- Covers a micro servo's gears, holds the output bearing and the servo's mount.
- Datum: output axis at the seam; x towards the motor, z up. Body x -5.65 to 16.85, 11.5 wide.
- Mount: 23 x 12 cut-out, two M2 screws or 3.9 grommets 28 apart, centred x 5.6.
- Bearing 5 x 8 x 2, underside z 6.8; 4.8 spline rises through it.
- Output wheel 9.65 across, z 3.15 to 5.15, lifts 0.2. Its lug (radius 4.95, 20° wide, top z 6.5) points to -x at neutral and must stop at 97° each way, with 0.25 N m.
- Wheels 9.92 across: x 0, top z 1.5; x 6.0, top z 3.0.
- Pin 1.0 at x 6.0, top z 7.1; its pinion, 3.54 across, reaches z 5.5.
- Case lip: radius 5.09 about the output, sides 9.86 apart.
- Screws 1.2 reach z 3.7: x -4.3 and 15.5, y ±4.4.
- Label 5.0 x 9.2 x 0.1, sunk flush in the top at x 12.7.
- Horn pull 25 N; -20 to 60 °C; 100,000 yearly.

Bearing seat, pin hole and case register all set gear centres, so they belong in one moulding. PA6-GF30 is stiff enough for the seats and tough enough to take screw threads directly, in 1.05 mm pilots.

The bearing enters from inside. Eight ribs are each crushed by 0.04 mm, which holds it without a close moulded bore. A shoulder above touches only its outer ring.

The lug's way is a ring-shaped recess that ends in two radial faces. Each meets the lug over about 0.9 x 1.05 mm at 4.5 mm radius: 0.25 N m / 4.5 mm = 56 N, or about 59 MPa.

The turret is as wide as the body because the wheels nearly fill it; beside them the wall is 0.64 mm. A smaller lobe covers the pin's upper end and is cored round its boss. The ears are 2 mm thick, with ribs 1 mm high across their roots against the horn's pull. Their 3.9 mm holes break out at the ends. An M2 screw's head, 3.8 to 4.0 mm across, falls through such a hole or catches by 0.05 mm a side, and a smaller hole would shut out the grommets. So two M2 washers, 5 mm across, are packed with each servo, to go under the screws' heads where no grommets are used. They overlap the hole by 0.55 mm a side, except at its open end, and clear the turret by 0.19 mm.

The part in FreeCAD (millimetres):

```python
"""Top cover. Here x = 0 lies midway along the body: the brief's x, from the output axis, is 5.6 more. z = 0 is the seam."""

import math
import FreeCAD as App
import Part
from FreeCAD import Vector

LENGTH, WIDTH, CORNER_R = 22.5, 11.5, 1.0
DRAFT = 0.5
WALL = 0.8
TOP_H = 5.4
EDGE_R = 0.3
SOFT_R = 0.15
OUTPUT_X = -5.6
EAR_SPAN, EAR_Z, EAR_T, EAR_R = 31.0, 1.4, 2.0, 0.9
EAR_HOLE_D, EAR_HOLE_PITCH = 3.9, 28.0  # micro servo mount: two grommets, or M2 screws on 5 mm washers, beside a 23 x 12 cut-out
RIB_SPAN, RIB_W, RIB_H = 26.4, 1.6, 1.0
TURRET_D, TURRET_Z, BLEND_R = WIDTH - 0.04, 8.6, 0.6  # the turret runs out into the side walls
COLLAR_D, COLLAR_Z, SHAFT_HOLE_D = 8.8, 9.6, 5.3
LOBE_D, BOSS_D, BOSS_Z, BRIDGE_W = 6.0, 2.4, 9.8, 2.2
LABEL_T, LABEL_PLAY = 0.1, 0.1
TOP_LABEL_X, TOP_LABEL_L, TOP_LABEL_W, TOP_LABEL_R = 7.1, 5.0, 9.2, 0.6
SCREW_X, SCREW_Y = 9.9, 4.4
SCREW_HOLE_D, SCREW_PILOT_D, SCREW_PILOT_DEPTH, SCREW_BOSS_R = 1.3, 1.05, 4.4, 1.45
MODULE = 0.3
MID_PINION_TEETH, MID_WHEEL_TEETH, MID_WHEEL_TIP_D = 8, 32, 9.92  # stages 2 and 3
PIN_X = OUTPUT_X + MODULE * (MID_PINION_TEETH + MID_WHEEL_TEETH) / 2
THIN_FACE, THIRD_FACE, OUTPUT_FACE = 0.7, 1.2, 2.0
END_PLAY, OUTPUT_PLAY, GEAR_2_PLAY = 0.15, 0.2, 0.1  # end float of gears 1 and 3, of the output, and of gear 2 under the output
TIP_GAP, FACE_GAP = 0.15, 0.1  # what stays clear round a wheel's rim, and over the output's faces, when the float is taken up
THRUST_STEP = 0.1
LEAD_IN, BORE_LEAD_IN, BREAK = 0.3, 0.15, 0.1  # the usual lead-in, a smaller one at the mouth of the bearing's way, and a broken edge
PIN_D, PIN_L, PIN_SEAT, PIN_END_PLAY = 1.0, 10.0, 2.3, 0.5
DECK_Z = -0.7
GEAR_1_Z = DECK_Z + THRUST_STEP
GEAR_2_Z = GEAR_1_Z + THRUST_STEP + THIN_FACE + END_PLAY + TIP_GAP
GEAR_3_Z = GEAR_2_Z + THIN_FACE + GEAR_2_PLAY + OUTPUT_PLAY + TIP_GAP - THRUST_STEP
OUTPUT_Z = GEAR_3_Z + THRUST_STEP + THIRD_FACE + END_PLAY + TIP_GAP
PINION_3_L = OUTPUT_Z + OUTPUT_FACE + OUTPUT_PLAY - GEAR_3_Z
BEARING_Z = 6.8
BEARING_D = 8.0
BEARING_W = 2.0
BEARING_RING = 0.45
CRUSH_RIBS, CRUSH_RIB_R, CRUSH = 8, 0.2, 0.04  # ribs in the bearing's seat, and how far each is crushed
LUG_R, LUG_ANGLE = 4.95, 20
STOP_ANGLE = 97
FIT = 0.02
ROOM_W, ROOM_END_X = WIDTH - 2 * WALL, LENGTH / 2 - WALL
GEAR_ROOM_R = MID_WHEEL_TIP_D / 2 + TIP_GAP
TURRET_ROOM_R, LOBE_ROOM_R = LUG_R + TIP_GAP, LOBE_D / 2 - WALL
CEILING_Z = TOP_H - LABEL_T - WALL
PIN_BOSS_D = 2.4
SCREW_SPOTS = [(i * SCREW_X, j * SCREW_Y) for i in (-1, 1) for j in (-1, 1)]
UP = Vector(0, 0, 1)


def lean(height, draft=DRAFT):
    """How far a drafted face leans over that height."""
    return height * math.tan(math.radians(draft))


def edges_at(part, z):
    return [e for e in part.Edges if abs(e.BoundBox.ZMin - z) < 1e-3 and abs(e.BoundBox.ZMax - z) < 1e-3]


def round_top(part, z, radius):
    return part.makeFillet(radius, edges_at(part, z))


def arc_points(centre, radius, angles):
    """Start, middle and end of an arc, from their angles in degrees."""
    return [centre + Vector(radius * math.cos(math.radians(a)), radius * math.sin(math.radians(a)), 0) for a in angles]


def joined(arcs):
    """A closed wire of arcs with straight lines between them."""
    edges = []
    for arc, following in zip(arcs, arcs[1:] + arcs[:1]):
        edges.append(Part.Arc(*arc).toShape())
        edges.append(Part.LineSegment(arc[2], following[0]).toShape())
    return Part.Wire(edges)


def rounded_rectangle(length, width, radius, z, x=0, y=0):
    arcs = []
    for i, j, start in ((1, 1, 0), (-1, 1, 90), (-1, -1, 180), (1, -1, 270)):
        centre = Vector(x + i * (length / 2 - radius), y + j * (width / 2 - radius), z)
        arcs.append(arc_points(centre, radius, (start, start + 45, start + 90)))
    return joined(arcs)


def slot(length, width, y, z):
    reach = (length - width) / 2
    return joined([
        arc_points(Vector(reach, y, z), width / 2, (-90, 0, 90)),
        arc_points(Vector(-reach, y, z), width / 2, (90, 180, 270)),
    ])


def turret_outline(inset, z):
    """The turret and its lobe, with a blend in each corner between them."""
    span = PIN_X - OUTPUT_X
    to_turret, to_lobe = TURRET_D / 2 + BLEND_R, LOBE_D / 2 + BLEND_R
    x = (to_turret**2 - to_lobe**2 + span**2) / (2 * span)
    y = math.sqrt(to_turret**2 - x**2)
    a = math.degrees(math.atan2(y, x))
    b = math.degrees(math.atan2(y, x - span))
    blend = (a + 180, (a + b) / 2 + 180, b + 180)
    arcs = [
        arc_points(Vector(OUTPUT_X, 0, z), TURRET_D / 2 - inset, (a, 180, 360 - a)),
        arc_points(Vector(OUTPUT_X + x, -y, z), BLEND_R + inset, [-t for t in blend]),
        arc_points(Vector(PIN_X, 0, z), LOBE_D / 2 - inset, (-b, 0, b)),
        arc_points(Vector(OUTPUT_X + x, y, z), BLEND_R + inset, blend[::-1]),
    ]
    return Part.Wire([Part.Arc(*arc).toShape() for arc in arcs])


def gear_room():
    """The top cover's mouth, which the middle case's lip fills."""
    room = Part.makeBox(ROOM_END_X - OUTPUT_X, ROOM_W, CEILING_Z, Vector(OUTPUT_X, -ROOM_W / 2, 0))
    for j in (-1, 1):
        post = rounded_rectangle(4 * SCREW_BOSS_R, 4 * SCREW_BOSS_R, SCREW_BOSS_R, 0,
                                 SCREW_X + SCREW_BOSS_R, j * (SCREW_Y + SCREW_BOSS_R))
        room = room.cut(Part.Face(post).extrude(UP * CEILING_Z))
    return round_top(room.removeSplitter(), CEILING_Z, EDGE_R)


def countersunk(x, y, z, radius, rim_radius, depth, angle=60):
    """A blind hole upwards from its countersunk mouth."""
    mouth = Vector(x, y, z)
    sink = (rim_radius - radius) / math.tan(math.radians(angle / 2))
    return Part.makeCylinder(radius, depth, mouth).fuse(Part.makeCone(rim_radius, radius, sink, mouth))


def top_cover_skin():
    """The top cover's outside: ears, ribs, turret, collar, lobe, pin boss and label recess."""
    ear_top = EAR_Z + EAR_T
    d = lean(EAR_T)
    ears = Part.makeLoft([
        rounded_rectangle(EAR_SPAN, WIDTH, EAR_R, EAR_Z),
        rounded_rectangle(EAR_SPAN - 2 * d, WIDTH - 2 * d, EAR_R - d, ear_top),
    ], True, True)
    hole = Part.makeCone(EAR_HOLE_D / 2, EAR_HOLE_D / 2 + d, EAR_T, Vector(EAR_HOLE_PITCH / 2, 0, EAR_Z))
    ears = ears.cut(hole).cut(hole.rotated(Vector(0, 0, 0), UP, 180))
    skin = round_top(ears, ear_top, SOFT_R)

    rib_top = ear_top + RIB_H
    d = lean(EAR_T + RIB_H)
    for j in (-1, 1):
        y = j * (WIDTH - RIB_W) / 2
        rib = Part.makeLoft([
            slot(RIB_SPAN, RIB_W, y, EAR_Z),
            slot(RIB_SPAN - 2 * d, RIB_W - 2 * d, y, rib_top),
        ], True, True)
        skin = skin.fuse(round_top(rib, rib_top, SOFT_R)).removeSplitter()

    d = lean(TOP_H - EAR_Z)
    body = Part.makeLoft([
        rounded_rectangle(LENGTH, WIDTH, CORNER_R, EAR_Z),
        rounded_rectangle(LENGTH - 2 * d, WIDTH - 2 * d, CORNER_R - d, TOP_H),
    ], True, True)
    skin = skin.fuse(round_top(body, TOP_H, EDGE_R)).removeSplitter()
    foot = Part.Face(rounded_rectangle(LENGTH, WIDTH, CORNER_R, 0)).extrude(UP * EAR_Z)
    skin = skin.fuse(foot).removeSplitter()

    turret = Part.makeLoft([
        turret_outline(0, EAR_Z),
        turret_outline(lean(TURRET_Z - EAR_Z), TURRET_Z),
    ], True, True)
    skin = skin.fuse(round_top(turret, TURRET_Z, EDGE_R)).removeSplitter()

    collar = Part.makeCylinder(COLLAR_D / 2, COLLAR_Z - TURRET_Z, Vector(OUTPUT_X, 0, TURRET_Z))
    bridge = Part.makeBox(PIN_X - OUTPUT_X, BRIDGE_W, COLLAR_Z - TURRET_Z, Vector(OUTPUT_X, -BRIDGE_W / 2, TURRET_Z))
    collar = collar.fuse(bridge).removeSplitter()
    skin = skin.fuse(round_top(collar, COLLAR_Z, SOFT_R)).removeSplitter()

    boss = Part.makeCylinder(BOSS_D / 2, BOSS_Z - TURRET_Z, Vector(PIN_X, 0, TURRET_Z))
    skin = skin.fuse(round_top(boss, BOSS_Z, SOFT_R)).removeSplitter()

    label = rounded_rectangle(TOP_LABEL_L + 2 * LABEL_PLAY, TOP_LABEL_W + 2 * LABEL_PLAY, TOP_LABEL_R + LABEL_PLAY,
                              TOP_H, TOP_LABEL_X)
    return skin.cut(Part.Face(label).extrude(UP * -LABEL_T))


wheels_top = OUTPUT_Z + OUTPUT_FACE + OUTPUT_PLAY + FACE_GAP
wheel_room_r = TURRET_ROOM_R - lean(wheels_top)
wide_top = OUTPUT_Z + LEAD_IN
pinion_top = GEAR_3_Z + PINION_3_L + END_PLAY
seat_r, seat_top = (BEARING_D + FIT) / 2, BEARING_Z + BEARING_W
way_r = seat_r + 2 * FIT
pin_top = GEAR_1_Z - PIN_SEAT + PIN_L
output_axis, pin_axis = Vector(OUTPUT_X, 0, 0), Vector(PIN_X, 0, 0)

cover = top_cover_skin()
# gear room: widest round wheels 2 and 3
cover = cover.cut(gear_room())
for centre in (output_axis, pin_axis):
    cover = cover.cut(Part.makeCone(GEAR_ROOM_R, GEAR_ROOM_R - lean(wide_top), wide_top, centre))
cover = cover.cut(Part.makeCone(TURRET_ROOM_R, wheel_room_r, wheels_top, output_axis))
cover = cover.cut(Part.makeCylinder(LOBE_ROOM_R, pinion_top, pin_axis)).removeSplitter()

# the stop lug's way ends at a radial shoulder each side
way_angle = 2 * STOP_ANGLE + LUG_ANGLE
lug_way = Part.makeCylinder(wheel_room_r, BEARING_Z - wheels_top, output_axis + UP * wheels_top, UP, way_angle)
cover = cover.cut(lug_way.rotated(output_axis, UP, 180 - way_angle / 2))

# MR85 seat with its crush ribs; its shoulder touches the outer ring only, and the output gear's shoulder shuts the bearing in
seat = [(0, wheels_top), (way_r + BORE_LEAD_IN, wheels_top), (way_r, wheels_top + BORE_LEAD_IN), (way_r, BEARING_Z), (seat_r, BEARING_Z + LEAD_IN),
        (seat_r, seat_top), (seat_r - BEARING_RING, seat_top), (seat_r - BEARING_RING, seat_top + FACE_GAP),
        (SHAFT_HOLE_D / 2, seat_top + FACE_GAP), (SHAFT_HOLE_D / 2, COLLAR_Z), (0, COLLAR_Z), (0, wheels_top)]
profile = Part.Face(Part.makePolygon([Vector(OUTPUT_X + r, 0, z) for r, z in seat]))
cover = cover.cut(profile.revolve(output_axis, UP, 360)).removeSplitter()
for i in range(CRUSH_RIBS):
    angle = math.radians((i + 0.5) * 360 / CRUSH_RIBS)
    rib_x = BEARING_D / 2 - CRUSH + CRUSH_RIB_R
    foot = Vector(OUTPUT_X + rib_x * math.cos(angle), rib_x * math.sin(angle), BEARING_Z + BREAK)
    rib = Part.makeCone(CRUSH_RIB_R - BREAK, CRUSH_RIB_R, LEAD_IN, foot)
    rib = rib.fuse(Part.makeCylinder(CRUSH_RIB_R, BEARING_W - BREAK - LEAD_IN, foot + UP * LEAD_IN))
    cover = cover.fuse(rib)
cover = cover.removeSplitter()

# the lobe is cored out round the gear pin's boss
core_h = TURRET_Z - WALL - pinion_top
core = Part.makeCylinder(LOBE_ROOM_R, core_h, pin_axis + UP * pinion_top)
core = core.cut(Part.makeCylinder(PIN_BOSS_D / 2, core_h, pin_axis + UP * pinion_top))
core = core.cut(Part.makeCylinder(TURRET_D / 2, core_h, output_axis + UP * pinion_top))
cover = cover.cut(core)
cover = cover.cut(countersunk(PIN_X, 0, pinion_top, PIN_D / 2, PIN_D / 2 + LEAD_IN, pin_top + PIN_END_PLAY - pinion_top))
for x, y in SCREW_SPOTS:
    cover = cover.cut(countersunk(x, y, 0, SCREW_PILOT_D / 2, SCREW_HOLE_D / 2, SCREW_PILOT_DEPTH))

result = cover.removeSplitter()
Part.show(result)
```
